When our running robot falls forward and rolls to one side, the chest beside its crash hoops needs a cushion. There is one on each side, so 20 a year; they are replaced after hard falls.

Datum: midway between the hips, x forward, y to the side, z up. The cushion stands on the flat top of a foam pad at z = 440, which runs from x = 120 to 183 and to y = 140. The chest behind it lies at about x = 125 there and x = 142 at z = 690, and rounds off to the side: at y = 135 it lies at about x = 97 and 139. In front of the cushion's foot, foam blocks on the pad's front rise to z = 466 and reach x = 339 and y = 140. The hoop beside it is a 14 mm rod centred on y = 50, whose front reaches x = 259 between z = 625 and 735. The hoop should still land before the cushion in a straight fall.

In the worst case one cushion stops the torso alone: 16 kg at 10 g, or 1.6 kN.

This is a part to be used up, so it should cost next to nothing: a strip of foam, sawn to a bevelled outline and cut off at 55 mm. It needs no tool, and the same piece serves both sides.

It covers y = 80 to 135, beside the hoop, and rises from z = 440 to 691. It leans forward by about 14°, so its face reaches x = 235 near the top. That is 24 mm behind the hoop, which therefore lands before the bar in a straight fall. From about 16° of roll the bar touches before it.

The face is 55 × 245 mm, so 1.6 kN would make 0.12 MPa if it landed flat. It can't: the foam blocks keep the ground off its lower part, and in a roll its outer edge lands first. On the upper third alone, 1.6 kN makes 0.36 MPa. That calls for a firm grade, which a drop test onto the upper outer edge must settle.

It is taped down by its foot, 55 × 55 mm. The inner half of the foot's back edge, at x = 122, is squeezed up to 3 mm by the chest, which the foam allows; from about y = 107 outward the chest rounds away from it. The upper end stands up to 43 mm off the chest and bends back before it is squeezed. That adds travel, but it loads the tape.

CAD program (FreeCAD, mm):

```python
"""Chest bar. x and z count from midway between the hips; y = 0 is the middle of the bar, which stands 107.5 to either side."""

import FreeCAD as App
import Part
from FreeCAD import Vector

CHEST_BAR_Z, CHEST_BAR_Y, CHEST_BACK = 440, (80, 135), 120
CHEST_BAR = [(CHEST_BACK + 2, CHEST_BAR_Z), (177, CHEST_BAR_Z), (235, 678), (182, 691)]

half = (CHEST_BAR_Y[1] - CHEST_BAR_Y[0]) / 2
corners = [Vector(x, -half, z) for x, z in CHEST_BAR]
profile = Part.Face(Part.makePolygon(corners + corners[:1]))
bar = profile.extrude(Vector(0, 2 * half, 0))

result = bar
Part.show(result)
```
